Four splayed legs stand between a cargo drone's hub and its landing skids. Please design the leg member itself; we build 400 a year.

Distances run up the leg from the skid's axis. The lower fitting has a 30.2 mm socket with its floor at 18 mm, and a 5.5 mm cross hole at 48 mm, square to the skid. A sleeve for the cross rail, also bored 30.2 mm, covers 608 to 684 mm, with a cross hole at 624 mm. The hub's socket has its floor at 986 mm and a cross hole at 956 mm. These two upper holes run parallel to the skid.

The leg leans 21 degrees outward. A touchdown at 1 m/s bends it in the plane of that lean with an estimated 640 N m. Expect mud, rain and rough ground.

All three fittings are bored for a 30 mm round member, so this is a length of drawn tube, sawn to 968 mm to reach both socket floors.

The touchdown sets the wall. At 4 mm the section modulus is 1,884 mm³, and 640 N m gives 340 MPa. That calls for 7075-T6, which yields at about 500. The moment is an estimate, so a drop test has to confirm it.

Three 5.5 mm holes take M5 cross bolts. The one at the rail runs parallel to the skid, which puts it on the neutral axis of the touchdown bending, where it costs hardly any strength. The lowest hole is turned by 90 degrees to suit its fitting. One drilling jig sets all three, so that every leg holds the hub at the same height and angle.

CAD program (CadQuery, mm):

```python
"""Leg."""

import math
import cadquery as cq

ARM_Z = 1025                         # arm axes above the floor
CLEAR = {3: 3.4, 4: 4.5, 5: 5.5, 6: 6.6, 8: 9}    # clearance holes
HUB_GAP, PLATE_T = 84, 5
HUB_OUT = HUB_GAP / 2 + PLATE_T
LEG_D = 30
SPLAY = 21
LEG_WALL = 4
SKID_Z = 25
RAIL_Z = 628
COS = math.cos(math.radians(SPLAY))
LEG_L, RAIL_AT = (ARM_Z - HUB_OUT - SKID_Z) / COS, (RAIL_Z - SKID_Z) / COS     # along the leg from the skid
SOCKET_FLOOR = 35
SOCKET_BOLT = 65
TEE_LEG_BOLT = -22
SKID_TEE_FLOOR = 18
SKID_TEE_BOLT = 48


def tube(d, wall, x0, x1, holes=()):
    """A tube along x. holes: x, diameter, angle about x from the top, drilled through both walls."""
    piece = cq.Workplane("YZ", origin=(x0, 0, 0)).circle(d / 2).circle(d / 2 - wall).extrude(x1 - x0)
    for x, size, angle in holes:
        drill = cq.Workplane("XY").center(x, 0).circle(size / 2).extrude(d, both=True)
        piece = piece.cut(drill.rotate((0, 0, 0), (1, 0, 0), angle))
    return piece


LEG_TUBE = (LEG_D, LEG_WALL, SKID_TEE_FLOOR, LEG_L - SOCKET_FLOOR,
            [(SKID_TEE_BOLT, CLEAR[5], 0), (RAIL_AT + TEE_LEG_BOLT, CLEAR[5], 90), (LEG_L - SOCKET_BOLT, CLEAR[5], 90)])

result = tube(*LEG_TUBE)
```
